- Closes one end of a water ring pump's first cylinder. With a second plate behind it, it also forms a room for air bled into the next stage.
- Datum: the cylinder's axis and end face. The cylinder is bored 270 mm, 290 mm outside. A 4 mm pin stands 4 mm out of its end, 140 mm below the axis.
- The impeller needs a flat running face 3 mm inside the cylinder's end.
- The shaft's centre is 21 mm above the axis; a 62 mm spacer turns with it.
- The second plate meets this one 25 mm from the cylinder's end. It has a spigot 269.9 mm across and 3 mm high, and takes an 8 mm dowel 100 mm above the axis. The other half of the room is hollowed into the spigot's flat face, which leaves a flat hub of 51 mm radius round the shaft.
- Air in the room, up to about 1.3 bar absolute, must not reach the shaft's hole. Water in it must be able to run to the lowest point.
- 150 a year.

This plate is a wall, a register and half an air room in one, so I cast it in grey iron and turn both sides. A 269.9 mm spigot, 3 mm high, centres it in the cylinder and carries the running face. A 270 mm recess, 3.2 mm deep, takes the other plate's spigot with 0.2 mm to spare, so the rims touch first.

The shaft's hole is 64 mm, 1 mm clear of the spacer all round. Round it a hub of 51 mm radius carries a groove for an O-ring of 4 mm cord. The ring is squeezed to 3 mm against the other plate and keeps the bled air from the hole.

The room is cast in, with a floor 11 mm thick and drafted walls. A 25 mm rib crosses it and holds the reamed dowel hole. The rib stops 19 mm short of the room's lower wall, so water passes under it. A 4.2 mm hole takes the cylinder's pin and sets the angle.

CAD program (CadQuery, mm):

```python
"""Intermediate plate A. Origin on the cylinder's axis in the running face, 3 mm inside the cylinder's end; y up, z out of the cylinder."""

import cadquery as cq

EDGE = 0.5
CASING_PLAY = 0.1

ECCENTRIC = 21  # the shaft lies above the casing's centre
CASING_D, CASING_BORE, SPIGOT = 290, 270, 3  # the spigot joints are put together with liquid sealant
MIDDLE_RIM = 25
PIN_D = 4
PIN_OUT = 4
PIN_AT = (0, -(CASING_D + CASING_BORE) / 4)
HUB_R = 51
UPPER_WALL = 24
PLATE_SPIGOT = 3.2
MIDDLE_TOP, MIDDLE_FLOOR, MIDDLE_BORE, MIDDLE_POCKET_R, MIDDLE_WALL_END, MIDDLE_DOWEL = SPIGOT + MIDDLE_RIM, 11, 64, 120, -100, (0, 100)
MIDDLE_FACE = MIDDLE_TOP - PLATE_SPIGOT  # A has the recess, B the spigot
RING_GROOVE = (70, 80)
RING_DEPTH = 3
MIDDLE_GROOVE_Z = MIDDLE_TOP - SPIGOT - RING_DEPTH  # in plate A: its ring keeps the bleed air from the shaft's hole, and so from the first stage


def middle_pocket():
    """The room of the bleed air; it passes under the end of the lower rib, where it drains"""
    room = (
        cq.Sketch()
        .circle(MIDDLE_POCKET_R)
        .push([(0, MIDDLE_WALL_END + CASING_D / 2)])
        .rect(UPPER_WALL, CASING_D, mode="s")
        .reset()
        .push([(0, ECCENTRIC)])
        .circle(HUB_R, mode="s")
        .reset()
        .clean()
        .vertices()
        .fillet(8)
        .reset()
    )
    # sketched where it is widest, looking down into the plate
    return (
        cq.Workplane("back", origin=(0, 0, MIDDLE_TOP + 8))
        .placeSketch(room)
        .extrude(MIDDLE_TOP + 8 - MIDDLE_FLOOR, taper=2)
        .faces("<Z")
        .edges()
        .fillet(3)
    )


def reamed_hole(at, z, d, depth):
    """A reamed hole going down from z, with the drill's point below it."""
    core = d - 0.2
    return (
        cq.Workplane("XZ", origin=(*at, z))
        .polyline([(0, 0), (d / 2, 0), (d / 2, -depth), (core / 2, -depth), (core / 2, -depth - 1), (0, -depth - 1 - 0.3 * core)])
        .close()
        .revolve(360, (0, 0, 0), (0, 1, 0))
    )


def drilled_hole(at, z, d, depth):
    """A blind hole going up from z, ending in the drill's point."""
    return (
        cq.Workplane("XZ", origin=(*at, z))
        .polyline([(0, 0), (d / 2, 0), (d / 2, depth), (0, depth + 0.3 * d)])
        .close()
        .revolve(360, (0, 0, 0), (0, 1, 0))
    )


spigot = (
    cq.Workplane("XY")
    .circle((CASING_BORE - CASING_PLAY) / 2)
    .extrude(SPIGOT)
    .faces("<Z")
    .edges()
    .chamfer(EDGE)
)
recess = cq.Workplane("XY", origin=(0, 0, MIDDLE_FACE)).circle(CASING_BORE / 2).extrude(PLATE_SPIGOT)
bore = cq.Workplane("XY", origin=(0, ECCENTRIC, 0)).circle(MIDDLE_BORE / 2).extrude(MIDDLE_FACE)
groove = (
    cq.Workplane("XY", origin=(0, ECCENTRIC, MIDDLE_GROOVE_Z))
    .circle(RING_GROOVE[1] / 2)
    .circle(RING_GROOVE[0] / 2)
    .extrude(RING_DEPTH)
)

plate = (
    cq.Workplane("XY", origin=(0, 0, SPIGOT))
    .circle(CASING_D / 2)
    .extrude(MIDDLE_RIM)
    .edges("%CIRCLE")
    .chamfer(EDGE)
    .union(spigot)
    .cut(recess)
    .cut(middle_pocket())
    .cut(bore)
    .cut(groove)
    .cut(reamed_hole(MIDDLE_DOWEL, MIDDLE_FACE, 8, 10))
    .cut(drilled_hole(PIN_AT, SPIGOT, PIN_D + 0.2, PIN_OUT + 0.5))
)

result = plate
```
